Two cables, 6 and 5 mm thick, enter a robot's wrist along its bending axis. The wrist turns 130 degrees each way at up to 450 degrees a second. From a certain point on, the cables must turn with it, so that their plugs see no twist. Design what holds them there.

It fixes to a flat lip inside the hollow shaft, which turns with the wrist. The lip runs from 32 to 48.4 mm in diameter, and a wall rises at the outer edge. With the axis as origin, M3 threads, 5 mm deep, sit on a 20 mm radius at +60 and -60 degrees from x. The cable centres are at (0, 5) and (0, -5). The cables are already in place when this part goes on, and you work from the open end. 400 a year.

Because the cables are there first, the holder has to slip round them from one side. It is a small flat fork of 2 mm stainless 304, laser-cut and tumbled so that no edge chafes.

The notch is 16.4 mm wide and open toward -x. Its closed end lies 3.2 mm past the axis and has 3 mm corners, so the 6 mm cable settles in one corner and the 5 mm cable in the other, their centres 5.2 and 5.7 mm from the axis. So close to the axis the wrist mainly twists them, and moves them little sideways.

A 3 mm hole beside each corner, 12 mm off centre, takes a tie. Two 3.4 mm holes match the lip's threads. The metal round them ends at a radius of 23.7 mm, 0.5 mm inside the wall.

The model, in build123d:

```python
"""Wrist comb. The two cables are tied into the corners of its notch, and turn with the wrist from here to their plugs"""

import math
from build123d import *

def polar(radius, angle):
    return radius * math.cos(math.radians(angle)), radius * math.sin(math.radians(angle))


def box(x0, x1, y0, y1, r):
    """The outline of a rectangle with round corners, as four circles (x, y, radius)."""
    return [(x1 - r, y0 + r, r), (x1 - r, y1 - r, r), (x0 + r, y1 - r, r), (x0 + r, y0 + r, r)]


CLEAR = {3: 3.4, 4: 4.5, 5: 5.5, 6: 6.6, 8: 9, 10: 11}
WRIST_COMB_SCREWS = [polar(20, a) for a in (-60, 60)]
WRIST_COMB_HALF = 5


def up(z, x=0, y=0):
    return Plane((x, y, z), (1, 0, 0), (0, 0, 1))


def flipped(plane):
    """True where the plane is seen from the back. Places on a plane are always given as (x, y), (x, z) or (y, z)."""
    return plane.z_dir.dot(Vector(1, -1, 1)) < 0


def spots(plane, points):
    return [Plane(plane.from_local_coords((u, -v if flipped(plane) else v, 0)), plane.x_dir, plane.z_dir) for u, v in points]


def seen(plane, outline):
    return [(x, -y, r) for x, y, r in outline[::-1]] if flipped(plane) else outline


def tangents(outline):
    """An outline is a belt laid anticlockwise round circles; a negative radius is a hollow. Gives (centre, radius, normal in, normal out) for each."""
    def normal(a, b):
        angle = math.atan2(b[1] - a[1], b[0] - a[0]) - math.acos((a[2] - b[2]) / math.dist(a[:2], b[:2]))
        return Vector(math.cos(angle), math.sin(angle))
    normals = [normal(a, b) for a, b in zip(outline, outline[1:] + outline[:1])]
    return [(Vector(x, y), r, normals[k - 1], normals[k]) for k, (x, y, r) in enumerate(outline)]


def swing(r, a, b):
    angle = math.degrees(math.atan2(b.Y, b.X) - math.atan2(a.Y, a.X)) % 360
    return angle if r > 0 else angle - 360


def belt(outline):
    """The face inside an outline."""
    if len(outline) == 1:
        return Face(Wire.make_circle(outline[0][2], up(0, *outline[0][:2])))
    arcs, edges = tangents(outline), []
    for (c, r, a, b), (c2, r2, _, _) in zip(arcs, arcs[1:] + arcs[:1]):
        edges.append(Edge.make_three_point_arc(c + a * r, c + a.rotate(Axis.Z, swing(r, a, b) / 2) * r, c + b * r))
        edges.append(Edge.make_line(c + b * r, c2 + b * r2))
    return Face(Wire(edges))


def rod(plane, d, z0, z1):
    return Solid.make_cylinder(d / 2, z1 - z0, plane.offset(z0))


def prism(plane, outline, z0, z1):
    return Solid.extrude(plane.offset(z0) * belt(seen(plane, outline)), plane.z_dir * (z1 - z0))


def plate(outline, thick, holes=(), windows=()):
    """A flat piece from z = 0 up; holes are (places, diameter)."""
    add(Solid.extrude(outline if isinstance(outline, Face) else belt(outline), (0, 0, thick)))
    add([rod(p, d, 0, thick) for places, d in holes for p in spots(up(0), places)] + [prism(up(0), w, 0, thick) for w in windows], mode=Mode.SUBTRACT)


WRIST_COMB_THICK = 2
TIE_HOLE = 3

half, ties = WRIST_COMB_HALF + 3.2, [(-2, 12), (-2, -12)]
with BuildPart() as comb:
    plate([*((*p, 3.7) for p in WRIST_COMB_SCREWS), *((*p, 4) for p in ties)], WRIST_COMB_THICK, [(WRIST_COMB_SCREWS, CLEAR[3]), (ties, TIE_HOLE)], [box(-12, 3.2, -half, half, 3)])

result = comb.part
```
